Please design the wheel axle of a portable concrete mixer. Positions are measured sideways from the machine's centre plane.

Two plastic wheels turn on it, centred at 332 mm on each side. Their hubs are 50 mm long with a 22.6 mm bore. A 3 mm washer stands at each end of each hub, and 4 mm split pins keep the washers in place. Two 20 mm steel struts come down at 50° to the horizontal and are welded to the axle at 280 mm on each side.

With a full drum each wheel carries 685 N. The machine is pulled over rubble and left out in the rain. The whole axle must stay within 800 mm. We build 3,000 machines a year, with one axle each.

The wheels' bore sets the outside at 22 mm, which leaves 0.3 mm of play all round. The struts have to be welded on, so the material is S235.

The wheel load acts 52 mm outside the strut: 685 × 52 = 36 N·m. A tube with a 2.5 mm wall has a section modulus of 673 mm³, so it sees 53 MPa and leaves room for bumps. A solid bar would weigh about 2.2 kg against 0.9 kg for the tube.

The tube is sawn to 746 mm and drilled across with four 4.2 mm holes, at 301 and 363 mm on each side. That puts a pin 31 mm either way from the wheel's centre. Hub and washer take up 28 mm and the pin's half thickness 2 mm, so 1 mm is left at each end for the wheel to turn freely. Beyond the outer holes about 8 mm of tube remains.

The model, in OpenSCAD:

```openscad
// Axle.

$fn = 96;

axle_d = 22;
axle_wall = 2.5;
axle_l = 746;
wheel_x = 332;
nave_l = 50;
split_pin_hole = 4.2;
split_pins = [for (s = [1, -1], k = [1, -1]) s * (wheel_x + k * (nave_l / 2 + 6))];

eps = 0.01;

module pin_holes() {
    for (x = split_pins)
        translate([x, 0, 0])
            cylinder(d = split_pin_hole, h = 2 * axle_d, center = true);
}

module axle() {
    difference() {
        rotate([0, 90, 0])
            cylinder(d = axle_d, h = axle_l, center = true);
        rotate([0, 90, 0])
            cylinder(r = axle_d / 2 - axle_wall, h = axle_l + 2 * eps, center = true);
        pin_holes();
    }
}

axle();
```
